We need the output shaft of a truck's drive unit, 400 a year. It carries the drive wheel on its outer end and is driven by a gear inside an oil-filled case. Positions count from the wheel's middle plane, positive into the case.

- Wheel: 40 bore, seating face at -23, five clearance holes for M8 on a 58 circle.
- Lip seal for a 35 shaft, from -7 to 0.
- Ball bearing of 30 bore, from 2 to 18, pressed on.
- Loose sleeve of 30.2 bore and 38 outside, from 18 to 70; the gear is pressed up against it.
- Spur gear of 29.98 bore with an 8 wide keyway, from 70 to 92, pressed on cold from the inner end and secured.
- Ball bearing of 20 bore, from 96 to 110.

The wheel carries 4.7 kN and peaks at 250 N m. In tight turns the floor pushes its tread sideways with up to 2 kN, at a radius of 115. Grit reaches the seal from outside.

Behind the wheel every seat steps down toward the inner end, so the bearings and the gear go on from there, and the shaft can be turned and ground on one axis.

A 76 flange, 12 thick, meets the wheel at -23. A 39.95 spigot centres the wheel, and five M8 threads hold it. The 35 land behind the flange is induction hardened, because grit under the lip would groove soft steel.

The worst bending is at the first bearing: 2 kN x 115 plus 4.7 kN x 10 is 277 N m, or 104 MPa in the 30 section. The torque adds 47 MPa of shear. Under the keyway, on a 26 core, it is 72 MPa. 42CrMo4 has ample reserve for reversing loads.

The 30.01 seat ends at 92 with a circlip groove. Beyond it the shaft is 29.9 for a short length, which starts the tight gear square before the press takes it. The last seat is 20.01 for the inner bearing.

The model, in CadQuery:

```python
"""Wheel shaft."""

import cadquery as cq

WHEEL_PCD = 58
CASE_JOINT = 96
MAIN_SEAT = 2
SLOW_AT = 70
SLOW_W = 22
EDGE = 0.5

# width, height, length, shaft, depth in the shaft, z of its middle
WHEEL_KEY = (8, 7, 18, 30, 4, SLOW_AT + SLOW_W / 2)
FLANGE_AT = -23
SHAFT_FROM, SHAFT_CLIP = FLANGE_AT - 6, (28.6, SLOW_AT + SLOW_W, 1.6)
# diameter, length, chamfered ends
WHEEL_SHAFT = [
    (39.95, 6, "<Z"),
    (76, 12, "<Z or >Z"),
    (35, MAIN_SEAT - FLANGE_AT - 12, ">Z"),
    (30.01, SHAFT_CLIP[1] - MAIN_SEAT, None),
    (29.9, CASE_JOINT - SHAFT_CLIP[1], ">Z"),  # 29.9 starts the gear square
    (20.01, 14, ">Z"),
]

shaft = cq.Workplane("XY")
z = SHAFT_FROM
for d, length, ends in WHEEL_SHAFT:
    step = cq.Workplane("XY", origin=(0, 0, z)).circle(d / 2).extrude(length)
    if ends:
        step = step.faces(ends).edges().chamfer(EDGE)
    shaft = shaft.union(step)
    z += length

# clip groove
d, z, width = SHAFT_CLIP
shaft = shaft.cut(
    cq.Workplane("XY", origin=(0, 0, z)).circle(d / 2 + 5).circle(d / 2).extrude(width)
)

# seat of the DIN 6885 A key, toward +x
width, height, length, shaft_d, depth, z = WHEEL_KEY
shaft = shaft.cut(
    cq.Workplane("YZ", origin=(shaft_d / 2 - depth, 0, z))
    .slot2D(length, width, 90)
    .extrude(height)
)

# wheel bolts
shaft = shaft.cut(
    cq.Workplane("XY", origin=(0, 0, FLANGE_AT))
    .polarArray(WHEEL_PCD / 2, 0, 360, 5)
    .circle(8 / 2)
    .extrude(12)
)

result = shaft
```
